- Job: joins the two main beams of a 20 t cart above its driven wheels' shafts.
- Datum: deck underside and centre line. The main beams' inner faces stand at ±400 mm; they are 200 deep.
- Bearing pads lie against the underside, 200 below the deck, from 315 outward. Each pulls down with up to 37 kN.
- Outside the main beams, 200 mm square stubs continue the same line. An outer bearing pushes each of them up with up to 109 kN, 750 from the centre line.
- Three brackets at 0 and ±95 are welded to one long face. Two torque arms load them with 9.2 kN each, 420 mm from the beam's middle.
- A conduit of 48.3 mm passes through lengthwise to the cart, 345 off centre and 120 below the deck.
- Gearboxes start 212 below the deck.
- Indoor, with splashes. One per cart, 40 a year.

Depth decides this beam, not strength. It has to fill the 200 mm between deck and bearing pads, and the gearboxes leave only 12 mm below that. An 800 mm length of square hollow section, 200 x 200 x 10 in S355, does so with two saw cuts and continues the line of the stubs.

The torque arms twist it, which suits a closed section. Both together give 18.4 kN x 0.42 m = 7.7 kN m. Shared by the two ends, that is about 5 MPa of shear. As a load in the middle of the span, the same 18.4 kN bends it with 3.7 kN m over 434 cm³, or 9 MPa.

The wheels bend it far more. About a main beam's middle, 460 out, the outer bearing's 109 kN x 0.29 m and the inner one's 37 kN x 0.085 m make 35 kN m. With both wheels loaded, this runs through the beam from end to end and adds 80 MPa. The 89 MPa together are a quarter of the steel's 355.

One 50 mm hole runs through both side walls for the conduit. It sits 0.85 mm high, so that the conduit rests on its lower edge at the right level. A 6 mm hole in the underside vents the box during welding and drains it later.

The model, in build123d:

```python
"""Axle cross beam. x runs across the cart, and the origin is the beam's middle, 100 below the deck's underside.
DECK_Z and the conduits' heights count from the floor."""

from build123d import *

DECK_T = 10
DECK_Z = 650
UNDER = DECK_Z - DECK_T
BEAM, BEAM_W, BEAM_WALL, BEAM_R, BEAM_Y = 200, 120, 10, 20, 460  # the main beams are 200 x 120, the axle cross beam 200 square
BAY = BEAM_Y - BEAM_W / 2
BREATHER_D = 6
LANE_Z = 585
LANE_HOLE = 50
CONDUIT_D = 48.3
BATTERY_LANE, MOTOR_LANES, SIGNAL_LANE = (-200, LANE_Z), [(-345, LANE_Z), (345, LANE_Z)], (345, 520)  # each conduit's place across the cart and its height; only the last one passes through this beam
LANES = (BATTERY_LANE, *MOTOR_LANES, SIGNAL_LANE)
LANE_HOLES = [(y, z + (LANE_HOLE - CONDUIT_D) / 2) for y, z in LANES]  # a conduit lies at the bottom of its holes


def box_section(length, width=BEAM):
    """Hollow section along x, with a weld vent in its underside."""
    with BuildPart(mode=Mode.PRIVATE) as part:
        with BuildSketch(Plane.YZ):
            RectangleRounded(width, BEAM, BEAM_R)
            RectangleRounded(width - 2 * BEAM_WALL, BEAM - 2 * BEAM_WALL, BEAM_R - BEAM_WALL, mode=Mode.SUBTRACT)
        extrude(amount=length / 2, both=True)
        with Locations((0, 0, -BEAM / 2)):
            Hole(BREATHER_D / 2, 2 * BEAM_WALL)
    return part.part


def lane_holes(z):
    """The holes for the conduits in a piece whose origin lies at height z."""
    return [(y, height - z) for y, height in LANE_HOLES]


with BuildPart() as part:
    add(box_section(2 * BAY))
    with Locations(Plane.XZ), Locations(*lane_holes(UNDER - BEAM / 2)[-1:]):
        Hole(LANE_HOLE / 2)

result = part.part
```
